- Takes the drive round a right angle, from a toy's wheel motor to the next gear. Two in each toy: 400,000 a year.
- Datum: z along this gear's axis, from the lower end of its room; sizes in mm, all teeth module 0.5, 20 degrees.
- It turns on a fixed 2 mm steel pin, between a boss at z = -0.1 and one at z = 6.4.
- The motor's acetal pinion has 8 teeth (shift +0.3). Its axis crosses this one at z = 8.4, and its teeth lie 4.5 to 8.5 from this axis. Reduction here: 3 to 1.
- The next gear, also acetal, has 28 teeth (shift -0.3) at z 0.2 to 1.8, on a parallel axis 9.55 away. A smaller pinion on it, 6.2 across, reaches z = 4.2, and its hub z = 4.5.
- The motor stalls at 3 mN m and runs up to 12,500 rpm.
- Greased, closed in, indoors.

The centre distance settles the lower teeth: 9.55 less 0.05 of play is 9.5 mm, or 38 teeth in all, so 10 are mine. For 3 to 1 the crown has 24.

Both neighbours are acetal, so I mould this gear in nylon; unlike plastics wear each other less. The teeth of the crown stand on a disc 13.9 mm across, between radii of 5.7 and 6.9 mm, well inside the pinion's length. Their feet narrow toward the inside, where the pitch is smaller.

The disc reaches over the next gear's small pinion, so it starts at z = 4.6, 0.4 mm above that pinion. It is 0.95 mm thick. A 4 mm hub runs on to z = 6.2, which leaves 0.3 mm of end play in all.

At stall, with losses left out, the lower teeth carry 3 × 3 / 2.5 = 3.6 N on 1.6 mm of face, about 3.6 / (1.6 × 0.5 × 0.3) = 15 MPa. The bore is 2.12 mm, to run free on the pin.

The part in build123d (millimetres):

```python
"""Crown gear."""

import math
from build123d import *

PIN_FREE = 2.12
MODULE = 0.5
SHIFT = 0.3  # plus on pinions, minus on wheels
BACKLASH = 0.05  # off each tooth
CENTRE_PLAY = 0.05
PINION_Z = 8
CROWN_Z = (24, 10)


def polar(r, angle, about=(0, 0)):
    return about[0] + r * math.cos(math.radians(angle)), about[1] + r * math.sin(math.radians(angle))


MOTOR_X = 20.2
GEAR_X = 11.8  # where the hubs begin
CROWN_BACK = 4.6  # these and the next are measured from GEAR_X
CROWN_HUB = 6.2
CROWN_RING = (5.7, 6.9)


def cornered(corners):
    return [(c[0], c[1], c[2] if len(c) > 2 else 0) for c in corners]


def inward(corners):
    """The normal of each side, pointing into the outline."""
    sides = list(zip(corners, corners[1:] + corners[:1]))
    turn = math.copysign(1, sum(a[0] * b[1] - b[0] * a[1] for a, b in sides))
    return [Vector(a[1] - b[1], b[0] - a[0]).normalized() * turn for a, b in sides]


def inset(corners, by):
    """The outline moved inward, by one size or by one for each side."""
    corners = cornered(corners)
    by = by if isinstance(by, list) else [by] * len(corners)
    normals, moved = inward(corners), []
    for k, (u, v, r) in enumerate(corners):
        m, n = normals[k - 1], normals[k]
        cross = m.X * n.Y - m.Y * n.X
        convex = math.copysign(1, m.dot(Vector(*corners[(k + 1) % len(corners)][:2]) - Vector(u, v)))
        radius = r and max(r - convex * min(by[k - 1], by[k]), 0.3)
        moved.append((u + (by[k - 1] * n.Y - by[k] * m.Y) / cross, v + (by[k] * m.X - by[k - 1] * n.X) / cross, radius))
    return moved


def outline(corners):
    """A closed wire through the corners, rounded where they have a radius."""
    corners, ends = cornered(corners), []
    for k, (u, v, r) in enumerate(corners):
        p = Vector(u, v)
        a, b = ((Vector(*c[:2]) - p).normalized() for c in (corners[k - 1], corners[(k + 1) % len(corners)]))
        half = math.acos(a.dot(b)) / 2
        ends.append((p + a * r / math.tan(half), p + (a + b).normalized() * (r / math.sin(half) - r), p + b * r / math.tan(half)) if r else (p, None, p))
    edges = []
    for (first, middle, last), (following, _, _) in zip(ends, ends[1:] + ends[:1]):
        edges += [Edge.make_three_point_arc(first, middle, last)] if middle is not None else []
        edges.append(Edge.make_line(last, following))
    return Wire(edges)


def lofted(plane, rows, wall=0, shut=(False, True), ruled=True):
    """A solid through rows of (height over the plane, outline). With a wall: the room inside it, which runs on past an end that isn't shut."""
    if wall:
        middles = [[(Vector(*a[:2]) + Vector(*b[:2])) / 2 for a, b in zip(c, c[1:] + c[:1])] for _, c in rows]
        slopes = [[(q - p).dot(n) / (rows[k + 1][0] - rows[k][0]) for p, q, n in zip(middles[k], middles[k + 1], inward(rows[k][1]))] for k in range(len(rows) - 1)]
        room = []
        for k, (height, corners) in enumerate(rows):
            near = slopes[max(k - 1, 0):k + 1]
            step = (wall if shut[0] else -1) if k == 0 else (-wall if shut[1] else 1) if k == len(rows) - 1 else 0
            pick = max if ruled else lambda sizes: sum(sizes) / len(sizes)
            room.append((height + step, inset(corners, [pick([s * step + wall * math.hypot(1, s) for s in side]) for side in zip(*near)])))
        rows = room
    return Solid.make_loft([plane.offset(height) * outline(corners) for height, corners in rows], ruled)


def axis_plane(at, start, end, plane):
    return Plane(plane.from_local_coords((*at, start)), x_dir=plane.x_dir, z_dir=plane.z_dir * math.copysign(1, end - start))


def rod(at, d, start, end, plane=Plane.YZ):
    return Solid.make_cylinder(d / 2, abs(end - start), axis_plane(at, start, end, plane))


def seat(at, d, mouth, floor, plane=Plane.YZ, shape=rod):
    """A hole with a lead-in at its mouth."""
    start = mouth - math.copysign(0.05, floor - mouth)
    return shape(at, d, start, floor, plane).fuse(Solid.make_cone(d / 2 + 0.4, d / 2 - 0.05, 0.45, axis_plane(at, start, floor, plane)))


def teeth(count, start, end):
    """Involute teeth of 20 degrees about z, the first one toward +x."""
    shift = SHIFT if count < 17 else -SHIFT
    pitch, angle = MODULE * count / 2, math.radians(20)
    base, tip, root = pitch * math.cos(angle), pitch + MODULE * (0.9 + shift), pitch - MODULE * (1.2 - shift)
    involute = lambda a: math.tan(a) - a
    half = lambda r: math.degrees((MODULE * (math.pi / 2 + 2 * shift * math.tan(angle)) - BACKLASH) / (2 * pitch) + involute(angle) - involute(math.acos(min(base / r, 1))))
    radii, edges = (root, (max(root, base) + tip) / 2, tip), []
    for at in (360 * k / count for k in range(count)):
        rising, falling = [polar(r, at - half(r)) for r in radii], [polar(r, at + half(r)) for r in reversed(radii)]
        edges += [Edge.make_three_point_arc(*rising), Edge.make_line(rising[-1], falling[0]), Edge.make_three_point_arc(*falling),
                  Edge.make_line(falling[-1], polar(root, at + 360 / count - half(root)))]
    return Solid.extrude(Face(Wire(edges)).moved(Pos(Z=start)), Vector(0, 0, end - start))


CUT = Mode.SUBTRACT
PLAN = Plane.XY
MIDDLE = (0, 0)

pitch_z = MOTOR_X - GEAR_X - MODULE * (PINION_Z / 2 + SHIFT) - CENTRE_PLAY
root, tip = pitch_z - 0.65, pitch_z + 0.4
rows = [(CROWN_RING[0], [(-0.42, root - 0.1), (0.42, root - 0.1), (0.19, tip), (-0.19, tip)]), (CROWN_RING[1] - 0.05, [(-0.66, root - 0.1), (0.66, root - 0.1), (0.08, tip - 0.1), (-0.08, tip - 0.1)])]
with BuildPart() as crown:
    add([teeth(CROWN_Z[1], 0, CROWN_BACK), rod(MIDDLE, 2 * CROWN_RING[1] + 0.1, CROWN_BACK, root, PLAN), rod(MIDDLE, 4, CROWN_BACK, CROWN_HUB, PLAN)])
    with PolarLocations(0, CROWN_Z[0]):
        add(lofted(Plane.YZ, rows))
    add(seat(MIDDLE, PIN_FREE, 0, CROWN_HUB + 1, PLAN), mode=CUT)

result = crown.part
```
